This piece carries a toy robot's arm in its chest. A crank drives it by friction, and it must slip when a child moves the arm. Positions (mm) run along the shoulder axis from the face where the crank bears, plus toward the arm.

- Arm: a pocket between two flat walls 14.4 apart, from +9.65 to +11.45, then a 12.15 bore toward the chest.
- Chest: 12.3 bores at +0.45 to +1.65 and near +7.
- Crank: acetal, 3 thick, 5.15 bore. Its face has a recess of 4.3 radius, 1 deep, 192° wide at the floor, with 30° end ramps. At mid-travel the recess points 45° from the pocket's sides. The arm travels 180°.
- Behind the crank: a spring, 7.4 outside, 10.8 free, 8.1 N/mm, to press with about 33 N. A 2.3 × 6 screw with an 8 mm flange retains it.

Worst load: 20 N across the hand, 115 from the outer chest bore. 400,000 a year.

The hub turns in the chest and rubs on the crank, so it is acetal, injection moulded: it wears little in the chest and needs no grease. The crank is acetal too, and acetal wears faster on itself and can squeak. The two faces slip only when a child moves the arm, under about 0.5 MPa, so the wear stays small. The squeak remains a risk: if the first mouldings show it, the crank should be PBT.

A 14.1 mm square flange keys it in the arm's pocket. From there a 12 mm barrel runs through both chest bores. It is cored to a wall of about 1.6 mm. At the outer bore the worst load gives 20 N × 115 mm / 120 mm³ = 19 MPa, well within acetal's strength.

Beyond the crank's face a 5 mm spigot carries crank and spring. It is 9.7 mm long, so 6.7 mm remain for the spring. Squeezed by 4.1 mm, it presses with 33 N. The screw bottoms on the spigot's end, so the force needs no adjusting.

A lobe on the face, 0.85 mm high and about 21° wide at its top, runs in the crank's recess. At that depth the recess is about 201° wide: 201° less 21° leaves the 180° of travel. Its flanks are ramps, so a forced arm rides up against the spring and nothing breaks.

The part in build123d (millimetres):

```python
"""Shoulder hub. X runs along the shoulder axis toward the arm; the face where the crank bears lies at x = -24.3."""

import math
from build123d import *

PIN_DRAFT = 0.6
PILOT_R = 0.9
HUB_R = 6
HUB_FLANGE = (-14.5, -13)
HUB_FACE = -24.3
HUB_END = -34
SPIGOT_R = 2.5
AXES = {"X": (Vector(1, 0, 0), Vector(0, 1, 0), Vector(0, 0, 1)), "Y": (Vector(0, 1, 0), Vector(1, 0, 0), Vector(0, 0, 1)),
        "Z": (Vector(0, 0, 1), Vector(1, 0, 0), Vector(0, 1, 0)), "cap": (Vector(0, 1, 0), Vector(0, 0, 1), Vector(1, 0, 0))}


def tan(degrees):
    return math.tan(math.radians(degrees))


def polar(radius, degrees, about=(0, 0)):
    return about[0] + radius * math.cos(math.radians(degrees)), about[1] + radius * math.sin(math.radians(degrees))


def spot(pull, at, high):
    """The point at that height on the line along the pull through at."""
    w, u, v = AXES[pull]
    return w * high + u * at[0] + v * at[1]


def box(u0, u1, v0, v1, radius=0):
    return [(u0, v0, radius), (u1, v0, radius), (u1, v1, radius), (u0, v1, radius)]


def contour(pull, corners, high, inset=0):
    """A closed outline through corners (u, v) or (u, v, radius), moved inward by inset."""
    points = [Vector(*c[:2]) for c in corners]
    hand = math.copysign(1, sum(a.cross(b).Z for a, b in zip(points, points[1:] + points[:1])))
    runs = []
    for k, corner in enumerate(corners):
        a, b = (points[k] - points[k - 1]).normalized(), (points[(k + 1) % len(points)] - points[k]).normalized()
        turn = math.atan2(a.cross(b).Z, a.dot(b))
        into = Vector(-a.Y - b.Y, a.X + b.X).normalized()
        at = points[k] + into * (hand * inset / math.cos(turn / 2))
        if len(corner) > 2 and corner[2]:
            radius = max(corner[2] - inset * hand * math.copysign(1, turn), 0.15)
            lead, rise = radius * abs(math.tan(turn / 2)), radius * (1 / math.cos(turn / 2) - 1)
            runs.append([at - a * lead, at + into * math.copysign(rise, turn), at + b * lead])
        else:
            runs.append([at])
    runs = [[spot(pull, (p.X, p.Y), high) for p in run] for run in runs]
    edges = []
    for run, following in zip(runs, runs[1:] + runs[:1]):
        edges += [Edge.make_three_point_arc(*run)] if len(run) > 1 else []
        edges.append(Edge.make_line(run[-1], following[0]))
    return Wire(edges)


def slab(pull, corners, start, end, side=1, draft=PIN_DRAFT, inset=0):
    """A drafted extrusion. The outline holds at start and shrinks toward end; a negative draft lets it grow."""
    first = contour(pull, corners, side * start, inset)
    if not draft:
        return Solid.extrude(Face(first), AXES[pull][0] * side * (end - start))
    return Solid.make_loft([first, contour(pull, corners, side * end, inset + abs(end - start) * tan(draft))], ruled=True)


def turned(pull, at, profile, side=1):
    """A revolve of a closed profile of (radius, height) about the line along the pull through at."""
    w, u, v = AXES[pull]
    outline = Wire.make_polygon([spot(pull, at, side * high) + (u * 0.6 + v * 0.8) * radius for radius, high in profile])
    return Solid.revolve(Face(outline), 360, Axis(spot(pull, at, 0), w))


def peg(pull, at, radius, start, end, side=1, draft=PIN_DRAFT):
    """A round pin or hole. The radius holds at start and grows toward end."""
    return turned(pull, at, [(0, start), (radius, start), (radius + abs(end - start) * tan(draft), end), (0, end)], side)


LUG_ANGLE = 6
LUG_RAMP = 30
LUG_HIGH = 1


def cam_lobe(radius, half_angle):
    """A sector on the clutch face that points to -y, with a ramp at each end."""
    def sector(half, x):
        centre, rim = spot("X", (0, 0), x), [spot("X", polar(2 * radius, 180 + k * half), x) for k in (-1, 0, 1)]
        return Wire([Edge.make_line(centre, rim[0]), Edge.make_three_point_arc(*rim), Edge.make_line(rim[2], centre)])

    lobe = Solid.make_loft([sector(half_angle + LUG_RAMP, HUB_FACE), sector(half_angle, HUB_FACE - LUG_HIGH)], ruled=True)
    return lobe & turned("X", (0, 0), [(1.5, HUB_FACE + 1), (radius, HUB_FACE + 1), (radius, HUB_FACE - 2), (1.5, HUB_FACE - 2)])


def hub_bore():
    return peg("X", (0, 0), HUB_R - 1.7, HUB_FACE + 1.6, HUB_FLANGE[1] + 1)


# Keyed in the arm's pocket by its square flange. Its lobe ends the arm's swing, and rides over the crank's ramp when the arm is forced
inner, outer = HUB_FLANGE
with BuildPart() as part:
    add(Rot(45, 0, 0) * slab("X", box(-7.05, 7.05, -7.05, 7.05, 1.5), inner, outer, draft=0))
    add(turned("X", (0, 0), [(0, inner), (HUB_R, inner), (HUB_R - 0.09, HUB_FACE), (SPIGOT_R, HUB_FACE), (SPIGOT_R - 0.09, HUB_END), (0, HUB_END)]))
    add(cam_lobe(4.1, LUG_ANGLE) - peg("X", (0, 0), 5, HUB_FACE - 2, HUB_FACE - LUG_HIGH + 0.15, draft=0))
    add([hub_bore(), peg("X", (0, 0), PILOT_R - 0.1, HUB_FACE + 2, HUB_END - 1)], mode=Mode.SUBTRACT)

result = part.part
```
